This piece closes the rear of a servo motor and carries its rear bearing and resolver. Depths run into the motor from the cover's gasket face; angles share one zero.

- Housing: face at 6 mm, 127 mm square with corners on a 160 mm circle, bore 120 H7, four M5 on a 143 mm circle at 45°.
- Floating bearing 47 x 14 mm, from 10 to 24 mm deep: 240 N radial. A spring in the 2 mm behind it pushes with 130 N.
- Resolver collar 52.4 mm, seated at 4 mm. Three M3 on a 61 mm circle from 30°, on a face at -2.5 mm.
- Cover: its inside touches an 87 mm circle, which centres it; four M4 on a 104 mm circle at 45°.
- Snap-in sockets 14 x 10 mm (radius 36.5, 90°) and 8 x 6 mm (37.5, 128°), long sides tangential, grip a 5.5 mm wall.
- M4 earth screw at radius 38, 60°.
- 120 °C, IP65; 3,000 a year.

Many small features on a lightly loaded wall suit pressure die casting in A380. The seats carry 0.5 mm of stock and are turned from both sides.

The web is 3 mm thick. Inside the 86.6 mm cover pilot it grows to the 5.5 mm that the sockets grip. Screw threads would break through such a wall, so they stand in bosses reaching 12 mm deep, tied in by 2 mm ribs or merged with the register's wall.

The bearing hub tapers to 55 mm outside, which leaves 4 mm round the 47 mm bore. With 240 N on it, that is ample. A ledge with a 39 mm bore separates bearing and resolver: the spring pushes on one side of it and the collar seats on the other.

A register 119.94 mm across and 8 mm long centres the shield in the housing. Its groove has a 117 mm floor, so a 2 mm O-ring is squeezed by a quarter.

The model, in CadQuery:

```python
"""Rear shield."""

import math
import cadquery as cq

DIAGONAL = 45
LEAD_IN = 0.5
EDGE_BREAK = 0.4  # on the cut edges of shields and housing that a hand meets
CORE = {3: 2.5, 4: 3.3, 5: 4.2, 8: 6.8}
CLEARANCE = {3: 3.4, 4: 4.5, 5: 5.5}
DRILL_POINT = 140
COVER_CIRCLE = 104
COVER_PILOT_D = 86.6
COVER_PILOT_H = 2.5
BODY, BODY_CORNER_D, BODY_BLEND = 127, 160, 4
REAR_RIM = 6
REGISTER_D, REGISTER_L, REGISTER_PLAY = 120, 8, 0.06
REAR_CIRCLE = 143
SEAL_GROOVE_D = 117
SEAL_GROOVE_W = 2.8
SEAL_GROOVE_AT = 2.2
REGISTER_BORE = 111  # inside the shields' register rings
REAR_BEARING = (20, 47, 14, 28.6)
WAVE_SEAT = 8
WAVE_GAP = 2
RESOLVER_D = 52.4
RESOLVER_SEAT = 4
LEDGE_D = 39
CLEAT_CIRCLE = 61
CLEATS = 3
FIRST_CLEAT = 30
EARTH_R = 38
EARTH_ANGLE = 60
BOSS_THREAD, BOSS_DRILL = 8, 10
POWER_PLUG = (14, 10, 2.4)
THERMOSTAT_PLUG = (8, 6, 2.4)
POWER_PLACE = (36.5, 90)
THERMOSTAT_PLACE = (37.5, 128)
SOCKET_PLAY = 0.1
DIE_STOCK, DIE_DRAFT, CORE_DRAFT = 0.5, 1.5, 3
REAR_WEB, REAR_HUB_D, REAR_HUB_TOP_D, REAR_BOSS_D, REAR_BOSS_H, REAR_RIB = 3, 58, 55, 7.5, 12, 2


def tan(angle):
    return math.tan(math.radians(angle))


def polar(radius, angle):
    return radius * math.cos(math.radians(angle)), radius * math.sin(math.radians(angle))


def turned_to(radius, angle):
    """A place on a circle, with its x axis pointing outward."""
    return cq.Location(cq.Vector(*polar(radius, angle), 0), cq.Vector(0, 0, 1), angle)


def round_piece(points):
    """A round piece from the (radius, z) corners of its section; a third number rounds that corner."""
    corners = [p[:2] for p in points]
    section = cq.Sketch().polygon([*corners, corners[0]])
    for p in points:
        if len(p) == 3:
            section = section.reset().vertices(cq.selectors.NearestToPointSelector((p[0], p[1], 0))).fillet(p[2])
    return cq.Workplane("XZ").placeSketch(section.reset()).revolve(360, (0, 0, 0), (0, 1, 0))


def tapped_hole(d, thread, drill):
    """What drill, countersink and tap take away above z = 0."""
    mouth, core = d + 0.6, CORE[d] / 2
    return round_piece([(0, 0), (mouth / 2, 0), (d / 2, (mouth - d) / 2), (d / 2, thread), (core, thread), (core, drill), (0, drill + core / tan(DRILL_POINT / 2))])


def register(seat):
    """A shield's register with its O-ring groove, from the face at seat upward."""
    r, groove = (REGISTER_D - REGISTER_PLAY) / 2, SEAL_GROOVE_D / 2
    rows = [(r, 0), (r, SEAL_GROOVE_AT), (groove, SEAL_GROOVE_AT), (groove, SEAL_GROOVE_AT + SEAL_GROOVE_W), (r, SEAL_GROOVE_AT + SEAL_GROOVE_W), (r, REGISTER_L - LEAD_IN), (r - LEAD_IN, REGISTER_L)]
    return [(x, seat + z) for x, z in rows]


def is_sharp(vertex):
    """Corners lie at the hub, the inner bosses and the ring; the rest of the plan runs smoothly."""
    r = math.hypot(vertex.X, vertex.Y)
    return abs(vertex.Y) > 0.01 and (r < EARTH_R - 3 or r > REGISTER_BORE / 2 - 0.1)


def pockets(plan, z, depth, corner):
    """Cored hollows with draft and round corners, sunk from height z by depth."""
    draft = depth * tan(CORE_DRAFT)
    hollows = []
    for face in plan:
        sharp = [v for v in face.Vertices() if is_sharp(v)]
        mouth = face.fillet2D(corner + draft + 0.3, sharp).outerWire()
        floor = mouth.offset2D(-draft, "intersection")[0]
        hollow = cq.Solid.makeLoft([mouth.translate(cq.Vector(0, 0, z)), floor.translate(cq.Vector(0, 0, z - depth))], True)
        hollows.append(cq.Workplane(obj=hollow).faces("<Z").edges().fillet(corner))
    return hollows


REAR_HUB_END = WAVE_SEAT + WAVE_GAP + REAR_BEARING[2]
REAR_BEARING_BORE = [(REAR_BEARING[1] / 2 + LEAD_IN, REAR_HUB_END), (REAR_BEARING[1] / 2, REAR_HUB_END - LEAD_IN), (REAR_BEARING[1] / 2, WAVE_SEAT), (LEDGE_D / 2, WAVE_SEAT), (LEDGE_D / 2, RESOLVER_SEAT)]
REAR_RESOLVER_BORE = [(RESOLVER_D / 2 + LEAD_IN, -COVER_PILOT_H), (RESOLVER_D / 2, LEAD_IN - COVER_PILOT_H), (RESOLVER_D / 2, RESOLVER_SEAT)]
REAR_PILOT = [(COVER_PILOT_D / 2 - LEAD_IN, -COVER_PILOT_H), (COVER_PILOT_D / 2, LEAD_IN - COVER_PILOT_H), (COVER_PILOT_D / 2, 0)]
CLEAT_ANGLES = [FIRST_CLEAT + k * 360 / CLEATS for k in range(CLEATS)]
COVER_ANGLES = [DIAGONAL + k * 90 for k in range(4)]
CLEAT_PLACES = [polar(CLEAT_CIRCLE / 2, angle) for angle in CLEAT_ANGLES]
COVER_PLACES = [polar(COVER_CIRCLE / 2, angle) for angle in COVER_ANGLES]
EARTH_PLACE = polar(EARTH_R, EARTH_ANGLE)
WINDOWS = [(place, (w + 2 * SOCKET_PLAY, d + 2 * SOCKET_PLAY, corner + SOCKET_PLAY)) for place, (w, d, corner) in ((POWER_PLACE, POWER_PLUG), (THERMOSTAT_PLACE, THERMOSTAT_PLUG))]


def rear_shield_casting():
    s = DIE_STOCK
    ring_r, ring_end, hub_end, pilot_end = REGISTER_D / 2 + s, REAR_RIM + REGISTER_L + s, REAR_HUB_END + s, -COVER_PILOT_H - s
    bore_r, seat_r, room_r, hub_r = REAR_BEARING[1] / 2 - s, RESOLVER_D / 2 - s, REGISTER_BORE / 2, REAR_HUB_D / 2
    boss_d = REAR_BOSS_D + 1
    plan = (
        cq.Sketch()
        .circle(room_r)
        .circle(hub_r, mode="s")
        .push([turned_to(CLEAT_CIRCLE / 2, angle) for angle in CLEAT_ANGLES])
        .circle(REAR_BOSS_D / 2, mode="s")
        .push([turned_to((CLEAT_CIRCLE + room_r) / 2, angle) for angle in CLEAT_ANGLES])
        .rect(room_r, REAR_RIB, mode="s")
        .push([turned_to(EARTH_R, EARTH_ANGLE)])
        .circle(boss_d / 2, mode="s")
        .push([turned_to(EARTH_R / 2, EARTH_ANGLE)])
        .rect(EARTH_R, REAR_RIB, mode="s")
        .push([turned_to((COVER_CIRCLE + boss_d) / 2, angle) for angle in COVER_ANGLES])
        .slot(boss_d, boss_d, mode="s")
        .reset()
        .clean()
    )
    # a square whose corners end on a circle
    outline = cq.Sketch().rect(BODY, BODY).circle(BODY_CORNER_D / 2, mode="i").vertices().fillet(BODY_BLEND).reset()
    casting = (
        cq.Workplane("XY", origin=(0, 0, -s))
        .placeSketch(outline)
        .extrude(REAR_RIM + 2 * s, taper=DIE_DRAFT)
        .faces(">Z")
        .edges()
        .chamfer(s + EDGE_BREAK)  # cast in; facing leaves the edge break
        .cut(cq.Workplane("XY", origin=(0, 0, -s)).circle(REGISTER_D / 2).extrude(REAR_RIM + 2 * s))
        .union(round_piece([
            (seat_r, pilot_end), (COVER_PILOT_D / 2 + s, pilot_end), (COVER_PILOT_D / 2 + s + 0.5, -s, 1), (ring_r + 1.5, -s), (ring_r + 1.5, REAR_RIM + s), (ring_r + 0.3, REAR_RIM + s + 1), (ring_r, ring_end),
            (room_r + 0.8, ring_end), (room_r, REAR_BOSS_H), (hub_r, REAR_BOSS_H), (REAR_HUB_TOP_D / 2, hub_end), (bore_r, hub_end),
            (bore_r - 0.6, WAVE_SEAT + s, 1), (LEDGE_D / 2 - s, WAVE_SEAT + s), (LEDGE_D / 2 - s - 0.3, RESOLVER_SEAT - s), (seat_r - 0.4, RESOLVER_SEAT - s, 1)]))
    )
    for hollow in pockets(plan, REAR_BOSS_H, REAR_BOSS_H - REAR_WEB, 1):
        casting = casting.cut(hollow)
    return casting


ring = register(REAR_RIM)
hub_r = COVER_PILOT_D / 2
shield = rear_shield_casting().intersect(
    round_piece([*REAR_BEARING_BORE, *REAR_RESOLVER_BORE[::-1], *REAR_PILOT, (BODY, 0), (BODY, REAR_RIM), *ring, (hub_r, ring[-1][1]), (hub_r, REAR_HUB_END)])
)

rim = shield.faces("|Z").filter(lambda face: abs(face.Center().z) < 0.01).val().outerWire()
shield = shield.newObject(rim.Edges()).chamfer(EDGE_BREAK)

shield = shield.cut(
    cq.Workplane("XY")
    .polarArray(REAR_CIRCLE / 2, DIAGONAL, 360, 4)
    .circle(CLEARANCE[5] / 2)
    .extrude(REAR_BOSS_H, both=True)
)

for (radius, angle), (w, d, corner) in WINDOWS:
    window = cq.Workplane("XY").box(d, w, 2 * REAR_BOSS_H).edges("|Z").fillet(corner)
    shield = shield.cut(window.translate((radius, 0, 0)).rotate((0, 0, 0), (0, 0, 1), angle))

for d, z, places in ((4, 0, COVER_PLACES), (4, -COVER_PILOT_H, [EARTH_PLACE]), (3, -COVER_PILOT_H, CLEAT_PLACES)):
    hole = tapped_hole(d, BOSS_THREAD, BOSS_DRILL)
    for x, y in places:
        shield = shield.cut(hole.translate((x, y, z)))

result = shield
```
